One of an engine's machined faces rests on a steel arm and must not be marked by it. This pad goes between them. The datum is the arm's top at its post's axis, x along the arm.

- Arm: 42 mm wide, from x = -21 to 59, with M5 threads at x = 22, y = ±12.
- The engine's flat face lies 20 mm above the arm and covers it.
- Load: 420 kg on four such points; assume that two carry everything, so 2.06 kN.
- A locating pin stands in the arm at x = 46. Its collar is 14 mm across and 5 mm high, and its 10 mm nose rises to 32 mm. It keeps the engine from turning about a round pin on another arm; the two pins alone locate the engine.
- No metal but the pin may come near the engine.
- Oil and coolant. 40 a year.

Acetal is softer than any engine casting, shrugs off oil and holds its height. At 40 a year the pad is milled from plate in two set-ups.

It follows the arm, 80 x 42 mm with 12 mm corners, and is 20 mm high. A 2 mm chamfer round the top keeps a sharp edge away from the engine as it is lowered. After chamfer and holes about 2,500 mm² bear, so 2.06 kN presses with 0.8 MPa, far below what acetal stands.

The hole for the pin is 14.5 mm. It leaves 0.25 mm round the collar, so the pad never pushes the pin aside. Two M5 screws sit in 9.5 mm counterbores on 6 mm of material. Their heads end 9 mm below the engine's face.

The model, in build123d:

```python
"""Flat pad."""

import math
from build123d import *

UP = (0, 0, 1)
REAR = (0, 1, 0)
CUT = Mode.SUBTRACT
CLEAR = {3: 3.4, 4: 4.5, 5: 5.5, 6: 6.6, 8: 9, 10: 11, 12: 13.5}  # ISO 273 medium
PAD_T = 20
ARM_W = 42
SHORT_ARM = (-21, 59)
SHORT_PIN = 46
PAD_RECESS = (-5, 9, 6)
PIN_COLLAR = 14
SHORT_PAD_SCREWS = [(22, -12), (22, 12)]


def facing(point, way):
    """A place at the point whose z axis looks along the way."""
    return Plane(point, z_dir=way).location


def outline(corners):
    """A face through corners (u, v) or (u, v, radius)."""
    face = Face(Wire.make_polygon([(c[0], c[1], 0) for c in corners]))
    for u, v, radius in (c for c in corners if len(c) == 3):
        face = face.fillet_2d(radius, [min(face.vertices(), key=lambda p: math.hypot(p.X - u, p.Y - v))])
    return face


def block(xs, ys, zs, mode=Mode.ADD):
    with Locations((sum(xs) / 2, sum(ys) / 2, sum(zs) / 2)):
        Box(*(abs(b - a) for a, b in (xs, ys, zs)), mode=mode)


def boss(d, points, way, length, mode=Mode.ADD):
    with Locations(*[facing(p, way) for p in points]):
        Cylinder(d / 2, length, align=(Align.CENTER, Align.CENTER, Align.MIN), mode=mode)


def holes(d, points, way, depth):
    boss(d, points, way, depth, CUT)


def blind(d, points, way, depth, core=None, past=0.5):
    """Blind holes: d to the depth, the pilot drill a little further, and its point."""
    core = core or round(d - 0.3, 1)
    holes(d, points, way, depth)
    holes(core, points, way, depth + past)
    with Locations(*[facing(Vector(p) + Vector(way) * (depth + past), way) for p in points]):
        Cone(core / 2, 0, 0.3 * core, align=(Align.CENTER, Align.CENTER, Align.MIN), mode=CUT)


def level(points, z, about=(0, 0)):
    return [(about[0] + p[0], about[1] + p[1], z) for p in points]


def head_outline(ends, width, radius):
    return outline([(ends[0], -width / 2, radius), (ends[1], -width / 2, radius), (ends[1], width / 2, radius), (ends[0], width / 2, radius)])


PAD_SEAT = 6
PAD_BORE = 9.5
PAD_EDGE = 2
PAD_PIN_HOLE = PIN_COLLAR + 0.5
ends = SHORT_ARM
width = ARM_W
radius = 12
edge = PAD_EDGE
screws = SHORT_PAD_SCREWS
pin = SHORT_PIN
step = None

with BuildPart() as seat:
    with BuildSketch():
        add(head_outline(ends, width, radius))
    extrude(amount=PAD_T)
    chamfer(seat.edges().group_by(Axis.Z)[-1], edge)
    if step:
        block((step[0], ends[1]), (-width, width), (step[1], PAD_T), CUT)
        x, d, deep = PAD_RECESS
        blind(d, [(x, -width / 2, PAD_T / 2)], REAR, deep, d, 0)
    if pin:
        holes(PAD_PIN_HOLE, [(pin, 0, 0)], UP, PAD_T)
    holes(CLEAR[5], level(screws, 0), UP, PAD_T)
    holes(PAD_BORE, level(screws, PAD_SEAT), UP, PAD_T)

result = seat.part
```
